A floor robot drives nose first onto its charging dock. Design the dock's upper shell at floor level. Origin: middle of the dock's tower, x toward the robot, z from the floor.
- Robot: lower edge at z 11.5. Its caster, 36 across, rolls on the floor along y 0 and stops at about x 75.
- Contacts: two heads, 17.5 x 11, at (82, ±44.5), rising to z 13.8. Each rocks down 5 degrees on a lever 16 wide, whose pivot, 2.4 thick, lies at x 40, z 6.2. A spring lifts the lever, whose top must stop at z 7.
- Tower: a shell 2 thick, stands at z 13, where it is 47.1 x 137.1 with end radii of 20.6. Two posts of the bottom plate and a circuit board rise into it through the base.
- Bottom plate: upper face at z 2.2, raised to z 4.2 round its screws. These are 2.2 x 4.5 at (82, ±55.5) and 2.2 x 6.5 at (29, ±36), with their heads bearing at z 2.9. Saddles on the plate, up to z 7.5, carry the levers' pivots.
- A socket plate, 15 wide, stands in the end at y 69, with its foot at z 2.6.
- Floor space: 160 x 160.
- 60,000 a year.

The caster arrives on the floor, so the base splits into two forks with a 54 mm slot between them. That leaves the caster 9 mm to each side for a crooked approach. The forks reach to x 117 and rise from 3.5 mm at the tip to 11 at the tower, always below the robot's edge at 11.5.

I mould it in ABS as a shell open at the bottom, mostly 2 mm thick. Each contact rises through a window of 18.4 x 11.4 mm in an oblong recess. Round the window's rear edge a pad ends at z 7 and stops the lever. Short ribs at x 40 close over the pivots, so the bottom plate's screws trap them and no pin or clip is needed.

Four bosses take those screws. A lip, 2 mm high, on the plinth centres the tower, and a notch in the end holds the socket plate. Everything draws along one axis, so the mould needs no slides.

The model, in FreeCAD:

```python
"""Dock base. Drawn about the brief's origin, but turned half round z: the robot comes from -x, and the socket plate stands at -y. Left is -y."""

import FreeCAD as App
import Part
from FreeCAD import Vector
from math import radians, sqrt, tan


def pair(*places):
    """Each place on the left, then on the right."""
    return [(x, side * y) for x, y in places for side in SIDES]


SIDES = (-1, 1)
WALL = 2
THIN = 1.8
DRAFT = 0.6
PLAY = 0.2
LONG, PILOT, BOSS = 6.5, 1.7, 4.8  # thread-forming screws
PAD_Y = 44.5
DOCK_Y, DOCK_TIP, DOCK_LOW, SLOT_X, SLOT_Y = 69, -117, 0.6, -53, 27
TOWER_L = 48
TOWER_R = 21
PLINTH = 13
TOWER_DRAFT = 2
RAMP = [(DOCK_TIP, 3.5), (-92, 8.5), (-TOWER_L / 2, 11)]
CONTACT_X = -82
CONTACT_L = 17
CONTACT_W = 11
PLATE_W = 15
SOLE_Z = 1
SOLE_T = 1.2
CARRIER_STOP = 7
CARRIER_W = 16
ROCK = (-40, 6.2)
ROCK_D = 2.4
SOLE_SCREWS = pair((-29, 36))
FORK_SCREWS, FORK_SCREW_L = pair((CONTACT_X, 55.5)), 4.5


def outline(plan, z, inset=0):
    """The wire of a right-angled plan at height z, with its sides moved in. A plan lists its corners (x, y, radius) anticlockwise."""
    points = [Vector(x, y, z) for x, y, r in plan]
    corners = []
    for k, p in enumerate(points):
        u = (p - points[k - 1]).normalize()
        v = (points[(k + 1) % len(points)] - p).normalize()
        way = u.cross(v).z  # 1 at an outer corner, -1 at an inner one
        r = plan[k][2] - way * inset if plan[k][2] else 0
        p = p + (v - u) * (way * inset)
        corners.append((r, p - u * r, p + (v - u) * (r * (1 - sqrt(0.5))), p + v * r))
    edges = []
    for k, (r, start, via, end) in enumerate(corners):
        edges.append(Part.LineSegment(corners[k - 1][3], start).toShape())
        if r:
            edges.append(Part.Arc(start, via, end).toShape())
    return Part.Wire(edges)


def panel(x0, x1, y0, y1, r=0):
    return [(x0, y0, r), (x1, y0, r), (x1, y1, r), (x0, y1, r)]


def centred(length, width, r=0):
    return panel(-length / 2, length / 2, -width / 2, width / 2, r)


def belt(half, r, z):
    """The outline of a belt round two circles of radius r, at -half and half on x."""
    return Part.Wire([
        Part.LineSegment(Vector(-half, -r, z), Vector(half, -r, z)).toShape(),
        Part.Arc(Vector(half, -r, z), Vector(half + r, 0, z), Vector(half, r, z)).toShape(),
        Part.LineSegment(Vector(half, r, z), Vector(-half, r, z)).toShape(),
        Part.Arc(Vector(-half, r, z), Vector(-half - r, 0, z), Vector(-half, -r, z)).toShape(),
    ])


def rise(plan, z0, z1, draft=DRAFT, tip=False):
    """Raises a plan from z0 to z1, narrowing by its draft. tip: the plan is the small end."""
    if not draft:
        return Part.Face(outline(plan, z0)).extrude(Vector(0, 0, z1 - z0))
    inset = abs(z1 - z0) * tan(radians(draft))
    first, last = (-inset, 0) if tip else (0, inset)
    return Part.makeLoft([outline(plan, z0, first), outline(plan, z1, last)], True, True)


def prism(points, along):
    return Part.Face(Part.makePolygon(points + points[:1])).extrude(along)


def at(shape, places):
    """A copy of the shape at each place."""
    return [shape.translated(Vector(x, y, 0)) for x, y in places]


def boss(top, low):
    """A screw boss hanging from top to low, where it is smallest."""
    return Part.makeCone(BOSS / 2, BOSS / 2 + (top - low) * tan(radians(DRAFT)), top - low, Vector(0, 0, low))


def pilot(mouth, end):
    """Tapered hole for a thread-forming screw."""
    r, step = PILOT / 2 + 0.03, 0.3
    lead = Part.makeCone(r + 0.3, r, step, Vector(0, 0, mouth))
    bore = Part.makeCone(r, r - (end - mouth) * tan(radians(DRAFT)), end - mouth - step, Vector(0, 0, mouth + step))
    return lead.fuse(bore)


def tower_plan(inset=0):
    return centred(TOWER_L - 2 * inset, 2 * (DOCK_Y - inset), TOWER_R - inset)


def dock_plan(inset=0):
    tip, side, slot_x, slot_y = DOCK_TIP + inset, DOCK_Y - inset, SLOT_X + inset, SLOT_Y + inset
    r, slot_r = 17 - inset, 22 + inset
    return [(tip, -side, r), (0, -side, 0), (0, side, 0), (tip, side, r),
            (tip, slot_y, r), (slot_x, slot_y, slot_r), (slot_x, -slot_y, slot_r), (tip, -slot_y, r)]


def dock_ramp(drop=0):
    """The forks' sloping top and chamfered sides, or the same lowered by a wall."""
    side = [(DOCK_TIP - 5, -5), (DOCK_TIP - 5, RAMP[0][1] - 1 - drop), *[(x, z - drop) for x, z in RAMP[1:]], (1, RAMP[-1][1] - drop), (1, -5)]
    front = [(-DOCK_Y - 1, -5), (DOCK_Y + 1, -5), (DOCK_Y + 1, 2 - drop), (DOCK_Y - 19, PLINTH - drop), (19 - DOCK_Y, PLINTH - drop), (-DOCK_Y - 1, 2 - drop)]
    ramp = prism([Vector(x, -75, z) for x, z in side], Vector(0, 150, 0))
    ramp = ramp.common(prism([Vector(-130, y, z) for y, z in front], Vector(135, 0, 0)))
    return ramp.cut(rise(panel(-200, SLOT_X, -SLOT_Y, SLOT_Y, 22), PLINTH, 2 - drop, 45, tip=True))


def socket_notch(more=0):
    return panel(-PLATE_W / 2 - more, PLATE_W / 2 + more, -DOCK_Y - 5, -DOCK_Y + 6)


CONTACTS = pair((CONTACT_X, PAD_Y))
SOLE_TOP = SOLE_Z + SOLE_T
SOLE_SEAT = SOLE_TOP + 0.7
SADDLE_YS, SADDLE_TOP = [PAD_Y + way * (CARRIER_W / 2 + PLAY + THIN / 2) for way in SIDES], ROCK[1] + ROCK_D / 2 + 0.1

base = rise(dock_plan(), DOCK_LOW, PLINTH).common(dock_ramp())
base = base.fuse(rise(tower_plan(), DOCK_LOW, PLINTH, TOWER_DRAFT))
base = base.fuse(rise(tower_plan(2.7), PLINTH, PLINTH + 2, TOWER_DRAFT + 1)).removeSplitter()
base = base.cut(rise(dock_plan(4), DOCK_LOW, PLINTH).common(dock_ramp(WALL)))
for plan in (dock_plan(3.5), tower_plan(2.2)):
    base = base.cut(rise(plan, DOCK_LOW, SOLE_TOP, 0))
base = base.cut(rise(tower_plan(3.4), SOLE_TOP, PLINTH + 2, TOWER_DRAFT))
base = base.cut(rise(socket_notch(0.1), DOCK_LOW + 1.9, PLINTH + 3, -DRAFT))

# Each contact stands in an oblong recess; pads underneath stop its carrier and cap the pivot
recess = Part.Face(belt(7.3, CONTACT_W / 2 + 1, SOLE_TOP)).extrude(Vector(0, 0, PLINTH - SOLE_TOP))
lowered = dock_ramp(0.8)
for shape in at(recess, CONTACTS):
    base = base.cut(shape.cut(lowered))
pad = rise(panel(CONTACT_L / 2 - 3, CONTACT_L / 2 + 1, -CARRIER_W / 2, CARRIER_W / 2), CARRIER_STOP + 0.8, CARRIER_STOP)
base = base.multiFuse(at(pad, CONTACTS))
window = rise(panel(-CONTACT_L / 2 - 0.9, CONTACT_L / 2 + 0.5, -CONTACT_W / 2 - PLAY, CONTACT_W / 2 + PLAY), SOLE_TOP, PLINTH, 0)
for shape in at(window, CONTACTS):
    base = base.cut(shape)
saddle = rise(centred(6, THIN), RAMP[2][1] - 2, SADDLE_TOP)
base = base.multiFuse(at(saddle, pair(*[(ROCK[0], y) for y in SADDLE_YS])))

base = base.multiFuse(at(boss(RAMP[1][1] - 1, SOLE_TOP + WALL), FORK_SCREWS))
for shape in at(pilot(SOLE_TOP + WALL, SOLE_SEAT + FORK_SCREW_L + 0.2), FORK_SCREWS):
    base = base.cut(shape)
base = base.multiFuse(at(boss(RAMP[2][1] - 2, SOLE_TOP + WALL), SOLE_SCREWS))
for shape in at(pilot(SOLE_TOP + WALL, SOLE_SEAT + LONG + 0.5), SOLE_SCREWS):
    base = base.cut(shape)

result = base.removeSplitter()
Part.show(result)
```
